This hub joins a robot's forearm to its roll reducer. Heights run from the reducer's output face toward the forearm; 300 a year.

- Reducer: 118 mm output rim, twelve M6 threads on an 88 mm circle, first at 15°.
- Forearm: face at 44 mm, 60 mm centring bore 5 mm deep, 6 mm dowel at 68 mm radius, 0°. The M6 screws come through from it.
- A fixed 45 mm tube passes through the centre; its lip seal (45 × 62 × 8) sits in the hub.
- A fixed seal for a 160 mm shaft runs on the hub at 12.3 to 17.3 mm. It is put on from the forearm's end.
- Below 12 mm, flat cables roll round the hub at 62 mm radius. Their 22 × 10 mm sockets must pass up through it at 180°, centred on 69.5 mm radius.
- Stop block at 28°, between 20 and 42 mm, 51 mm wide, with two M8 screws 24 mm apart.
- Zero mark at 118°, 22 mm up, to meet the one on the fixed ring round the hub; two spare M4 threads at -42° and -30°, 37 mm up.
- Torque 180 N m, bending 200 N m.

Nearly every face is round, so the hub is turned, from 6061-T6 to keep the forearm's root light. A foot of 62 mm radius forms the cables' inner wall, and a 2 mm deep recess centres it on the reducer's rim. From 12 mm up the body widens to 160 mm for the outer seal. How long that track lasts under the rubber lip is to be tested. The bare hub can also cut that lip as it goes on: the top edge has a 0.5 mm chamfer where the lip wants about 3.5 mm, and the stop block's flat has sharp edges. So deep a chamfer would break 1 mm into the cable slot, so the seal is slid on over a greased fitting sleeve that covers the hub down to the track and tapers to 153 mm above it. The sleeve is formed without a seam from 0.3 mm film, as the fixed ring leaves only 0.5 mm round the hub, and it is drawn off before the forearm goes on.

On top a 60 mm spigot, 4 mm high, centres the forearm. A 62 mm recess at the bottom takes the tube's seal, and the bore above it is 48 mm.

Twelve 6.6 mm holes let the screws clamp forearm, hub and reducer together. At about 8 kN each, friction holds 12 × 8,000 × 0.15 × 0.044 = 634 N m, well above 180.

The cable slot is 38 × 14 mm, so a socket passes with room to spare. The stop block sits on a flat milled 76 mm from the axis. The flat starts at 20 mm, above the seal's track.

The model, in FreeCAD:

```python
"""Roll hub."""

import math
import FreeCAD as App
import Part
from FreeCAD import Vector

LEAD_IN = 0.5
PLAY = 0.03
SEAL_SINK = 0.3
THREAD_PITCH = {3: 0.5, 4: 0.7, 5: 0.8, 6: 1, 8: 1.25, 10: 1.5, 12: 1.75, 16: 2}
CLEARANCE = {3: 3.4, 4: 4.5, 5: 5.5, 6: 6.6, 8: 9, 10: 11, 12: 13.5, 16: 18}


def pos(x, y, z):
    return App.Placement(Vector(x, y, z), App.Rotation())


def turn(angle):
    return App.Placement(Vector(0, 0, 0), App.Rotation(Vector(0, 0, 1), angle))


SIDE = App.Placement(Vector(0, 0, 0), App.Rotation(Vector(1, 1, 1), 120))  # z along the link's +x


def polar(radius, angle, centre=(0, 0)):
    return centre[0] + radius * math.cos(math.radians(angle)), centre[1] + radius * math.sin(math.radians(angle))


def ring_of(pcd, count, start=0):
    return [polar(pcd / 2, start + 360 * k / count) for k in range(count)]


ROLL_OUT_Z, ROLL_OUT_D, ROLL_OUT_PCD = 30, 118, 88
COLLAR_Z = 168
ROLL_SEAT_Z = 134
LOOP_ROOF_Z = 176
LOOP_WALLS = (62, 98)
SEAL_COLLAR = (91, 15)
DOG_ANGLE = 28
DOG_SEAT = (76, 0, 184)
DOG_SIZE = (32, 51, 22)
GUIDE_D = 45
NECK_R = 80
ROOT_Z = 208
HUB_HOLES = (-42, -30)
LEAD_SLOT = ((-69.5, 0), 38, 14)
GUIDE_SEAL = (GUIDE_D, 62, 8)
ROLL_MARK = 118
HUB_Z = ROLL_SEAT_Z + ROLL_OUT_Z
DOG = turn(DOG_ANGLE) * pos(DOG_SEAT[0], DOG_SEAT[1], DOG_SEAT[2] - HUB_Z)


def section(points):
    """Half a turned piece, from (r, z) points."""
    corners = [Vector(r, 0, z) for r, z in points]
    return Part.Face(Part.makePolygon(corners + corners[:1]))


def round_piece(profile):
    return section(profile).revolve(Vector(0, 0, 0), Vector(0, 0, 1), 360)


def hole_shape(at, kind, d, depth):
    """A machined hole. kind: drill (through), blind, tap or ream. The z axis of at points out of it."""
    r, deep = d / 2, -depth
    wall = [(r, 1), (r, deep)]  # starts 1 mm outside the part
    if kind == "tap":  # the tap drill goes three pitches on
        pitch = THREAD_PITCH[d]
        wall += [(r - pitch / 2, deep), (r - pitch / 2, deep - 3 * pitch)]
    point = 0.3 * d if kind in ("ream", "blind") else 0
    hole = round_piece([(0, 1), *wall, (0, wall[-1][1] - point)])
    return hole.transformed(at.toMatrix())


def lead_slot():
    (x, y), length, width = LEAD_SLOT
    r, s = width / 2, (length - width) / 2
    a, b = Vector(x + r, y + s, 0), Vector(x - r, y + s, 0)
    c, d = Vector(x - r, y - s, 0), Vector(x + r, y - s, 0)
    return Part.Face(Part.Wire([
        Part.Arc(a, Vector(x, y + s + r, 0), b).toShape(),
        Part.LineSegment(b, c).toShape(),
        Part.Arc(c, Vector(x, y - s - r, 0), d).toShape(),
        Part.LineSegment(d, a).toShape(),
    ]))


def eased(points, size=LEAD_IN):
    """Chamfers the corners marked with a third value."""
    out = []
    for before, corner, after in zip(points[-1:] + points[:-1], points, points[1:] + points[:1]):
        if len(corner) == 2:
            out.append(corner)
            continue
        x, z, factor = corner
        for p in (before, after):
            run = math.hypot(p[0] - x, p[1] - z)
            out.append((x + (p[0] - x) / run * size * factor, z + (p[1] - z) / run * size * factor))
    return out


HUB_H, HUB_FOOT, HUB_SEAL_Z = ROOT_Z - HUB_Z, (LOOP_WALLS[0], LOOP_ROOF_Z - HUB_Z), GUIDE_SEAL[2] + SEAL_SINK
ROLL_HUB_PROFILE = eased([
    ((ROLL_OUT_D + PLAY) / 2, -2, 1), (HUB_FOOT[0], -2), HUB_FOOT, (NECK_R, HUB_FOOT[1], 2),
    (NECK_R, HUB_H, 1), (30, HUB_H), (30, HUB_H + 4, 1), (24, HUB_H + 4, 1),
    (24, HUB_SEAL_Z, 1), (GUIDE_SEAL[1] / 2, HUB_SEAL_Z), (GUIDE_SEAL[1] / 2, 0, 1), ((ROLL_OUT_D + PLAY) / 2, 0),
])

# screws of the reducer's output
ROLL_HUB_HOLES = [hole_shape(pos(x, y, HUB_H), "drill", CLEARANCE[6], HUB_H + 1) for x, y in ring_of(ROLL_OUT_PCD, 12, 15)]

# dowel, 6 x 16
ROLL_HUB_HOLES.append(hole_shape(pos(68, 0, HUB_H), "ream", 6, 16 / 2 + 1))

# screws of the dog, M8 x 35 with a grip of 20
DOG_TAP_DEPTH = math.ceil(35 - 20 + 1.5 * THREAD_PITCH[8])
for y in (-12, 12):
    ROLL_HUB_HOLES.append(hole_shape(DOG * pos(0, y, DOG_SIZE[2] / 2) * SIDE, "tap", 8, DOG_TAP_DEPTH))

# a small blind hole that marks the axis's zero
ROLL_HUB_HOLES.append(hole_shape(turn(ROLL_MARK) * pos(NECK_R, 0, COLLAR_Z + SEAL_COLLAR[1] + 3 - HUB_Z) * SIDE, "blind", 2.5, 1.5))

for angle in HUB_HOLES:
    ROLL_HUB_HOLES.append(hole_shape(turn(angle) * pos(NECK_R, 0, HUB_H - 7) * SIDE, "tap", 4, 6))

DOG_WIDTH = DOG_SIZE[1] + 10
DOG_FLAT = Part.makeBox(DOG_SIZE[0], DOG_WIDTH, HUB_H, Vector(0, -DOG_WIDTH / 2, 0)).transformed(DOG.toMatrix())

hub = round_piece(ROLL_HUB_PROFILE)  # the outer seal goes on over a fitting sleeve, which keeps its lip off the top edge and the flat
hub = hub.cut(lead_slot().extrude(Vector(0, 0, HUB_H)))  # the flat cables rise through it
hub = hub.cut(DOG_FLAT)
hub = hub.cut(ROLL_HUB_HOLES)

result = hub
Part.show(result)
```
